- Front cap of a small drone's camera. It holds the lens and keeps the picture level within about 1°.
- Datum: lens axis at the joint with the housing; x sideways, y up, z forward.
- Housing's front edge: a rounded oval, 12 mm to each side, 10 up and 10.2 down. Pilots for 1.4 x 5 mm screws at (±8, 4).
- A tongue of the housing, 3.6 mm wide, enters 1.5 mm at the bottom, its underside rising from y -8.65 at the joint to y -8.35 at its end; the nose must keep it from dropping.
- Lens module, inserted from behind and glued: barrel 6.4 mm wide and 2.2 long; flange 7.6 wide and 2 thick; then a square sensor body, 8 x 8 x 3, with a ribbon at its back that needs about 1 mm before z 0.
- Trim ring round the lens: 11 mm across, 1 thick.
- Guards keep flat walls away, but it may hit low objects in a bad landing.
- 300,000 a year.

The nose must locate a tiny lens and take knocks, so I make one ABS cap with 1 mm walls: a 6.6 mm deep dome with a 12.6 mm barrel standing out to z 8.6.

The lens module's flange seats on a face at z 6.2, and its barrel passes a 6.5 mm bore. The sensor's back then lies at z 1.2, which leaves room for the ribbon. A round lens could turn and tilt the horizon. Four ribs bear on the flats above and below the square sensor body with 0.05 mm of room. They touch 3.7 mm off the axis, so the most it can turn is 0.05 / 3.7 rad, about 0.8°. Their ends are chamfered to guide the module in before the glue sets.

The trim ring drops into a recess 0.7 mm deep and stands 0.3 mm proud.

Two screws in wells hold the nose. Its floor passes under the housing's tongue and keeps that from dropping. The outline is 0.25 mm smaller than the housing all round: a small mismatch then looks like an even step. Everything draws along the lens axis.

CAD program (CadQuery, mm):

```python
"""Camera nose."""

import math
import cadquery as cq

DRAFT = 1
CLEAR_D = 1.6
WELL_D = 3
WELL_FLOOR = 1
RIB = 1
CAMERA = [(0, 12, 10, 10.2, 2.5), (10, 12, 8.9, 9.8, 2.8), (22, 11.7, 7.5, 8.8, 3.1), (34, 11.1, 6.1, 7.4, 3.2), (47, 10, 4.6, 5.6, 3.2)]
CAMERA_WALL = 1
NOSE_L, NOSE_STEP, BARREL_D, BARREL_L, LENS_D, RING_D, RING_T = 7, 0.25, 12.6, 8.6, 6.4, 11, 1
NOSE_SCREWS, NOSE_LIP = [(8, 4), (-8, 4)], 1.7
SENSOR = 8


def lean(height, degrees=DRAFT):
    return abs(height) * math.tan(math.radians(degrees))


def stud(d, start, end, spots=((0, 0),), draft=DRAFT):
    """Round bosses or holes from one height to another, d across at the end and wider by their draft at the start."""
    ends = sorted([(start, d / 2 + lean(end - start, draft)), (end, d / 2)])
    if draft:
        body = cq.Solid.makeCone(ends[0][1], ends[1][1], abs(end - start))
    else:
        body = cq.Solid.makeCylinder(d / 2, abs(end - start))
    return cq.Workplane("XY", origin=(0, 0, ends[0][0])).pushPoints(list(spots)).eachpoint(lambda loc: body.moved(loc), True)


def pad(xs, ys, start, end, draft=DRAFT):
    """A rectangular pad, rib or pocket, of these sizes at the end and wider by its draft at the start."""
    width, depth, more = abs(xs[1] - xs[0]), abs(ys[1] - ys[0]), lean(end - start, draft)
    return (
        cq.Workplane("XY", origin=(sum(xs) / 2, sum(ys) / 2, end))
        .rect(width, depth)
        .workplane(offset=start - end)
        .rect(width + 2 * more, depth + 2 * more)
        .loft(ruled=True)
    )


def about(middle, width):
    return middle - width / 2, middle + width / 2


def arch(z, half, flat, crown, n, draft):
    """Half an oval across Z from the level flat to the level crown. n: 2 an ellipse, 3 full. Its sides lean in by the draft."""
    high = crown - flat
    inward = min(lean(high, draft), 0.6 * half)
    turns = [k * math.pi / 200 for k in range(201)]
    rise = [abs(math.sin(t)) ** (2 / n) if 0 < k < 200 else 0 for k, t in enumerate(turns)]
    fine = [cq.Vector((half - inward * r) * math.copysign(abs(math.cos(t)) ** (2 / n), math.cos(t)), flat + high * r, z) for t, r in zip(turns, rise)]
    run = [0]
    for a, b in zip(fine, fine[1:]):
        run.append(run[-1] + (b - a).Length)
    points = [fine[0]]
    for k in range(1, 12):
        s = run[-1] * k / 12
        i = sum(length <= s for length in run) - 1
        points.append(fine[i] + (fine[i + 1] - fine[i]) * ((s - run[i]) / (run[i + 1] - run[i])))
    points.append(fine[-1])
    ways = [cq.Vector(-inward, way * high, 0).normalized() * (run[-1] / 12) for way in (1, -1)]
    return cq.Edge.makeSpline(points, tangents=ways, parameters=list(range(13)), scale=False)


def nose_dome(wall):
    (half, above, below), n = (size - NOSE_STEP for size in CAMERA[0][1:4]), CAMERA[0][4]
    sections = []
    for degrees in (0, 12, 24, 36, 48, 60, 70):
        f, z = math.cos(math.radians(degrees)) - degrees / 2000, (NOSE_L - wall) * math.sin(math.radians(degrees))
        sections.append(cq.Wire.assembleEdges([arch(z, (half - wall) * f, 0, h * f, n - degrees / 150, 2) for h in (above - wall, wall - below)]))
    return cq.Workplane(obj=cq.Solid.makeLoft(sections))


def nose_form():
    return (
        nose_dome(0)
        .union(stud(BARREL_D, 3, BARREL_L, draft=2))
        .edges(">Z")
        .fillet(0.4)
        .cut(stud(RING_D + 0.1, BARREL_L + 1, BARREL_L - RING_T + 0.3, draft=0))
        .cut(stud(WELL_D, NOSE_L + 1, WELL_FLOOR, NOSE_SCREWS))
        .cut(stud(WELL_D - 0.2, NOSE_L + 1, NOSE_LIP, [(1.1 * x, 1.15 * y) for x, y in NOSE_SCREWS]))  # a land on the well's lip
    )


def nose_room():
    ribs = cq.Workplane("XY")  # four ribs on the flats of the sensor's body keep the horizon level
    for x in (SENSOR / 2 - 0.8, 0.8 - SENSOR / 2):
        for side in (1, -1):
            ribs = ribs.union(pad(about(x, RIB), (side * (SENSOR / 2 + 0.05), side * CAMERA[0][3]), NOSE_L, 2, draft=0.6))
    ribs = ribs.faces("<Z").edges("|X").chamfer(0.4)
    return (
        nose_dome(CAMERA_WALL)
        .union(stud(BARREL_D - 2, 3, BARREL_L - RING_T - 1.4, draft=2))
        .cut(stud(WELL_D + 1.8, NOSE_L + 1, 0, NOSE_SCREWS))
        .union(stud(CLEAR_D, 0, WELL_FLOOR, NOSE_SCREWS, draft=0))
        .cut(ribs)
        .union(stud(LENS_D + 0.1, 3, BARREL_L - RING_T + 0.3, draft=0))
    )


result = nose_form().cut(nose_room())
```
